The lid closes the case behind a stepper and cools the driver chip inside. The datum is the seam with the housing, on the motor's axis; depth runs away from the motor, x towards the plugs, z up.
- Housing: 42 mm square, corners on a 53.5 mm circle, opening 39 mm, with a boss of 2.2 mm radius round each screw.
- Board: 38 mm square, its rear face 0.9 mm deep; pin tails stand 1.4 mm out of it, and components share that side.
- The board is cut away 2.7 mm round each screw.
- Hot area: 8 x 14 mm, centred at x = -8.5, giving off 2.3 W.
- A soft pad of that size, 1.5 mm thick and 3 W/mK, bridges the gap and wants squeezing by a fifth.
- M2 screws at (9.5, ±17.8) and (-17.8, ±9.5), with heads 3.8 mm across and 2 high, must end flush.
- Rooms up to 40 °C; 2,000 a year.
- At full motor current the lid reaches about 77 °C in a 25 °C room.

Heat decides the inside. Squeezed to 1.2 mm, the pad passes 2.3 W with a drop of 2.3 x 0.0012 / (3 x 0.000112) = 8 K, so the lid must come to exactly 2.1 mm from the seam there. A pedestal does this. It rises 2.9 mm from the floor and tapers from 9 x 15 mm to the pad's 8 x 14.

The outside gets too hot to touch: 77 + 15 = 92 °C in a 40 °C room, some 20 K more than skin stands on metal for a second. A hot-surface sign (ISO 7010-W017) 20 mm high is therefore printed in the middle of the rear face, point up. It is 23 mm wide and stays 4 mm clear of the counterbores. One print in yellow is enough, as the lid's black paint, left bare, forms the border and the symbol. The ink is a two-part one, baked on, which bears the 92 °C.

The lid is die-cast in A380, which conducts well and forms pedestal, bosses and counterbores in one shot. It is 6.5 mm deep with a 1.5 mm floor, which leaves 4.1 mm behind the board for components.

The screw heads need counterbores 2.2 mm deep, more than the floor's thickness. Columns round the screws, of 2.2 mm radius at the seam, therefore run from the floor to the housing's bosses and leave 4.3 mm under each head. Alone they would leave only 0.4 mm of wall beside the bottom of a counterbore, so wider bosses 2 mm high back them up there. Only the four 2.4 mm through holes are drilled.

Radii of 0.6 mm at the floor help the metal flow, and the outside has 1.3° of draft.

CAD program (build123d, mm):

```python
"""Driver lid. Here z is the depth from the seam, away from the motor, and y runs down; x points to the plugs."""

import math
from build123d import *

CLEAR = {2: 2.4, 2.5: 2.9, 3: 3.4, 4: 4.5, 5: 5.5}  # clearance holes
SINK = {2: (4.2, 2.2), 3: (6.2, 3.5), 4: (7.6, 4.3), 5: (9.5, 5.5)}  # counterbores for socket screws: across, deep
BASE_L = 203
PLATE_T = 8
MOTOR_Y = BASE_L + PLATE_T
FRAME = 42
BELL_CORNER = 53.5
FRONT_T = 8
STACK_L = 22
REAR_T = 7.5
STACK_Y = MOTOR_Y + FRONT_T
REAR_Y = STACK_Y + STACK_L
DRAFT_OUT, DRAFT_IN = 1.3, 3
BARRIER_Y, BARRIER_T = REAR_Y + REAR_T, 1
HOUSING_L, LID_L = 13.5, 6.5
CASE_WALL = 1.5
SEAM_Y = BARRIER_Y + BARRIER_T + HOUSING_L
CASE_SCREWS = [(9.5, 17.8), (9.5, -17.8), (-17.8, 9.5), (-17.8, -9.5)]
LID_LEAN = 0.35
CASE_BOSS_R, LID_BOSS_R, LID_BOSS_H = 2.2, 3.2, 2
BOARD_T = 1.6
BOARD_Y = SEAM_Y - 0.7  # its face toward the motor
BRIDGE = (-8.5, 0)  # the power stage
PAD_W = 8
PAD_L = 14
PAD_GAP = 1.2
HIGH = (Align.CENTER, Align.CENTER, Align.MAX)


def frame_outline(corner, side=FRAME):
    with BuildSketch() as sketch:
        Rectangle(side, side)
        Circle(corner / 2, mode=Mode.INTERSECT)
    return sketch.sketch


def outward(x, y):
    """A place in the case whose x axis points to the nearest wall."""
    return Location((x, y), round(math.degrees(math.atan2(y, x)) / 90) * 90)


def case_room(less=0):
    """The inside of housing and lid at their seam, round the four screw bosses."""
    with BuildSketch() as sketch:
        add(frame_outline(BELL_CORNER - 2 * (CASE_WALL + less), FRAME - 2 * (CASE_WALL + less)))
        with Locations(*[outward(x, y) for x, y in CASE_SCREWS]):
            Circle(CASE_BOSS_R + less, mode=Mode.SUBTRACT)
            Rectangle(4, 2 * (CASE_BOSS_R + less), align=(Align.MIN, Align.CENTER), mode=Mode.SUBTRACT)
        fillet([v for v in sketch.vertices() if min(math.dist((v.X, v.Y), p) for p in CASE_SCREWS) < 3.2 + less and max(abs(v.X), abs(v.Y)) > FRAME / 2 - CASE_WALL - less - 0.01], 1)
    return sketch.sketch


def case_hollow(depth, lean):
    return loft([case_room(), Pos(0, 0, depth) * case_room(lean)], ruled=True, mode=Mode.PRIVATE)


def lid_sinks():
    with BuildPart() as sinks:
        with Locations(*[(x, y, LID_L) for x, y in CASE_SCREWS]):
            Cone(SINK[2][0] / 2, SINK[2][0] / 2 + 0.15, SINK[2][1], align=HIGH)
    return sinks.part


def lid_casting():
    floor, board = LID_L - CASE_WALL, BOARD_Y + BOARD_T - SEAM_Y
    with BuildPart() as lid:
        extrude(frame_outline(BELL_CORNER), amount=LID_L, taper=DRAFT_OUT)
        add(case_hollow(floor, LID_LEAN), mode=Mode.SUBTRACT)
        with BuildSketch(Plane.XY.offset(floor)):  # metal round the counterbores
            for x, y in CASE_SCREWS:
                with Locations(outward(x, y) * Pos(-0.3, 0)):
                    RectangleRounded(2 * LID_BOSS_R - 0.3, 2 * LID_BOSS_R + 0.3, 2)
        extrude(amount=-LID_BOSS_H, taper=2 * DRAFT_IN)
        with BuildSketch(Plane.XY.offset(floor)):  # pedestal that takes the power stage's heat
            with Locations(BRIDGE):
                RectangleRounded(PAD_W + 1, PAD_L + 1, 1.5)
        extrude(amount=board + PAD_GAP - floor, taper=10)
        fillet(lid.faces().filter_by(Plane.XY).filter_by_position(Axis.Z, floor - 0.01, floor + 0.01).edges(), 0.6)
        add(lid_sinks(), mode=Mode.SUBTRACT)
    return lid.part


with BuildPart() as lid:
    add(lid_casting())
    with Locations(*CASE_SCREWS):
        Hole(CLEAR[2] / 2)

# Printed in yellow on the painted rear face, in its middle: hot-surface sign, 20 high, its point toward -y, which is up
result = lid.part
```
